- A firefighting robot draws cooling air through louvres in its side panels. Embers of 10 mm or more must not get in with it; a battery stands behind.
- Louvres: seven level slots, 12 mm high at 24 mm pitch, up to 275 mm long. The top and bottom ones are 150 mm long. Datum: the middle of the group.
- Two M8 screws with nuts, on the centre line 146 mm to either side.
- It lies against the panel's inner face, inside a window in the hull whose edges are 85 mm below the datum and 160 mm to one side.
- Air flow matters: leave at least two thirds of the louvres open.
- Washed down after each fire. 60 a year.

Woven mesh would need a frame. The louvres already stop anything taller than 12 mm, so I only have to divide them the other way. A flat sheet with upright slots does it: 9 mm wide at 12 mm pitch, which leaves 3 mm bars. Together the two sheets make openings of 9 × 12 mm, and an ember of 10 mm stays out. The bars take a quarter of the area, and the rim hides the ends of the longest louvres and a little of the top and bottom ones, so just over two thirds stays open.

The screen is 312 × 164 mm with round ends, which just fits the window and follows the shorter louvres at top and bottom. The outer slots shorten in step with the curve, so a rim remains all round.

I cut it by laser from 1.5 mm mild steel and paint it. Twenty-one slots and two 9 mm holes are one cutting job with no tool, and a stiff flat sheet needs only the two screws.

The part in CadQuery (millimetres):

```python
"""Vent screen. Its bars cross the side panel's louvres, and keep embers from the battery."""

import cadquery as cq

CLEAR = {3: 3.2, 5: 5.5, 6: 6.6, 8: 9, 10: 11, 12: 13.5, 16: 17.5}
VENT_SCREEN, VENT_SCREWS, SCREEN_PITCH, SCREEN_SLOT = (312, 164, 1.5), [(s * 146, 0) for s in (-1, 1)], 12, 9

length, height, thickness = VENT_SCREEN
profile = cq.Workplane("XY").slot2D(length, height).pushPoints(VENT_SCREWS).circle(CLEAR[8] / 2)
for k in range(-10, 11):
    profile = profile.pushPoints([(k * SCREEN_PITCH, 0)]).slot2D(
        height - 12 - 8 * max(abs(k) - 6, 0), SCREEN_SLOT, 90
    )

result = profile.extrude(thickness)
```
